An air-driven gripper needs a fixed anchor for the links that steer its two fingers. This part sits on the front of the cylinder. The datum is the centre of the cylinder's front face.

- Cylinder: 34 mm square, with a round nose 12 mm across and 1.5 mm proud, and four M5 threads on a 24 mm square.
- Two pivot pins stand upright at 37.5 mm to each side, 7.3 mm ahead of the face. Each has a 5 mm seat ending under a collar at 10.9 mm above centre, and a 4.5 mm seat between 9 and 10.9 mm below centre. Both seats are turned 0.04 mm over these sizes, to be pressed in.
- Each pin pushes rearward with up to 116 N and inward with 45 N.
- A 19 mm soft stop ring round the rod strikes the middle with up to 190 N. Its landing face must lie within 2.2 mm of the cylinder.
- Moving plates pass ahead of the pins. Stay within 8 mm of the pin axes there.
- Dry, dusty hall, wiped daily.
- 1,000 a year.

The pins need support above and below centre, yet the middle must stay thin. One 1.9 mm sheet of stainless 304, laser-cut and folded, gives both: a flat web with four ears.

The web bends over the cylinder's edge, 17 mm from centre. There it is 33.5 mm high, so the stress is 116 × 20.5 / (33.5 × 1.9² / 6) = 118 MPa, against about 210 MPa proof. Beyond 21.5 mm its edges slope down to the ears, where the moment is small.

A 12.2 mm hole locates on the nose, and four 5.3 mm holes take the screws. The nose stays 0.4 mm below the front face, so the stop ring lands on steel.

Slots 1.5 mm wide beside the ears let them fold without tearing the web. The ears end in a 4.5 mm radius round the pins, inside the 8 mm allowed. Upper seats are reamed to 5 mm and lower ones to 4.5 mm, each pair in line, with a lead-in on the upper seat.

The model, in build123d:

```python
"""Base bracket. The origin is the centre of the cylinder's front face; Z points forward and Y up.
The points A, B and C are laid out in plan, where Y runs rearward."""

import math
from build123d import *

BOLT_SQUARE = 24  # four M5 in each end; the rear ones mount the gripper
NOSE = 12
EDGE = 0.3  # lead-ins and broken edges
SHEET = 1.9
BEND_R = SHEET
BUFFER_LENGTH = 9.5
OVERTRAVEL = 0.5  # once the tips have met, the rod runs on so far to the buffer and bends each finger 2 mm
BASE_HIGH, BASE_SHOULDER, BASE_SLOPE, BASE_ROUND = 33.5, 21.5, 28, 8
BASE_EAR = (35, 42.5)
BASE_RELIEF = 1.5
BASE_PILOT = NOSE + 0.2
BASE_HOLE = 5.3  # clears each of the four M5 screws
CROSS_REACH = 7  # from the back of the crosshead, the bracket on the rod's end, to its pivots
EAR_R = 4.5
A_SPAN, B_SPAN = 75, 42  # between the pivots on the base (A) and on the crosshead (B)
LINK_PITCH = 21  # A to C, where the link joins the finger's holder
HOLDER_PITCH, HOLDER_LEAN = 24.5, 20  # B to C, and its angle when closed
PIN_SEAT, COLLAR_SEAT = 4.5, 5  # reamed: the first in the lower ears, the second in the upper ears
FINGER_DEEP = 18
ROD_OUT = SHEET + OVERTRAVEL + BUFFER_LENGTH
B = Vector(B_SPAN / 2, -ROD_OUT - CROSS_REACH)
C = B + Vector(HOLDER_PITCH, 0).rotate(Axis.Z, -HOLDER_LEAN)
A = Vector(A_SPAN / 2, C.Y + math.sqrt(LINK_PITCH**2 - (C.X - A_SPAN / 2) ** 2))
BOLTS = [(x * BOLT_SQUARE / 2, y * BOLT_SQUARE / 2) for x in (1, -1) for y in (1, -1)]
CHEEK_Z = FINGER_DEEP / 2


def web_outline(high, shoulder, slope, round_, ear, relief, ear_z):
    """A bracket's flat middle: full height to the shoulders, then falling to a relief slot beside each ear."""
    slot, bend = ear[0] - relief, ear_z - BEND_R
    corner = high / 2 - (slot - shoulder) * math.tan(math.radians(slope))
    floor = bend - SHEET / 2 + relief / 2 - 0.1
    with BuildSketch() as web:
        with BuildLine():
            Polyline((ear[0], floor), (ear[0], bend), (ear[1], bend), (ear[1], 0), (0, 0), (0, high / 2), (shoulder, high / 2), (slot, corner), (slot, floor))
            ThreePointArc((slot, floor), (slot + relief / 2, floor - relief / 2), (ear[0], floor))
        make_face()
        fillet(web.vertices().sort_by_distance((shoulder, high / 2))[0], round_)
        fillet(web.vertices().sort_by_distance((slot, corner))[0], SHEET / 2)
        mirror(about=Plane.XZ)
        mirror(about=Plane.YZ)
    return web.sketch


def ear_outline(ear, x, reach):
    """An ear beyond its bend; its second coordinate is the height above the bracket's back."""
    start = BEND_R + SHEET
    with BuildSketch() as outline:
        with Locations((x, reach)):
            Circle(EAR_R)
        Polygon((ear[0], start), (ear[1], start), (x + EAR_R, reach), (ear[0], reach), align=None)
        with Locations((x, start)):
            Rectangle(4 * EAR_R, EAR_R, align=(Align.CENTER, Align.MAX), mode=Mode.SUBTRACT)
    return outline.sketch


def folded_ears(ear, x, reach, ear_z):
    """Four ears with their bends; each pair is reamed in line for a stepped pin."""
    with BuildPart() as ears:
        with BuildSketch(Plane.YZ.offset(ear[0])):
            with Locations((ear_z - BEND_R, BEND_R + SHEET)):
                Circle(BEND_R + SHEET)
                Circle(BEND_R, mode=Mode.SUBTRACT)
                Rectangle(2 * (BEND_R + SHEET), 2 * (BEND_R + SHEET), align=(Align.MIN, Align.MAX), mode=Mode.INTERSECT)
        extrude(amount=ear[1] - ear[0])
        with BuildSketch(Plane.XZ.offset(-ear_z - SHEET)):
            add(ear_outline(ear, x, reach))
        extrude(amount=SHEET)
        mirror(about=Plane.XZ)
        with Locations(Pos(x, ear_z + SHEET, reach) * Rot(-90, 0, 0)):
            Hole(PIN_SEAT / 2)
            CounterSinkHole(COLLAR_SEAT / 2, COLLAR_SEAT / 2 + EDGE, depth=SHEET, counter_sink_angle=90)
        mirror(about=Plane.YZ)
    return ears.part


BASE_EARS = dict(ear=BASE_EAR, x=A.X, reach=-A.Y, ear_z=CHEEK_Z)


def base_web():
    with BuildSketch() as web:
        add(web_outline(BASE_HIGH, BASE_SHOULDER, BASE_SLOPE, BASE_ROUND, BASE_EAR, BASE_RELIEF, CHEEK_Z))
        Circle(BASE_PILOT / 2, mode=Mode.SUBTRACT)
        with Locations(*BOLTS):
            Circle(BASE_HOLE / 2, mode=Mode.SUBTRACT)
    return web.sketch


with BuildPart() as bracket:
    extrude(base_web(), amount=SHEET, dir=(0, 0, 1))
    add(folded_ears(**BASE_EARS))

result = bracket.part
```
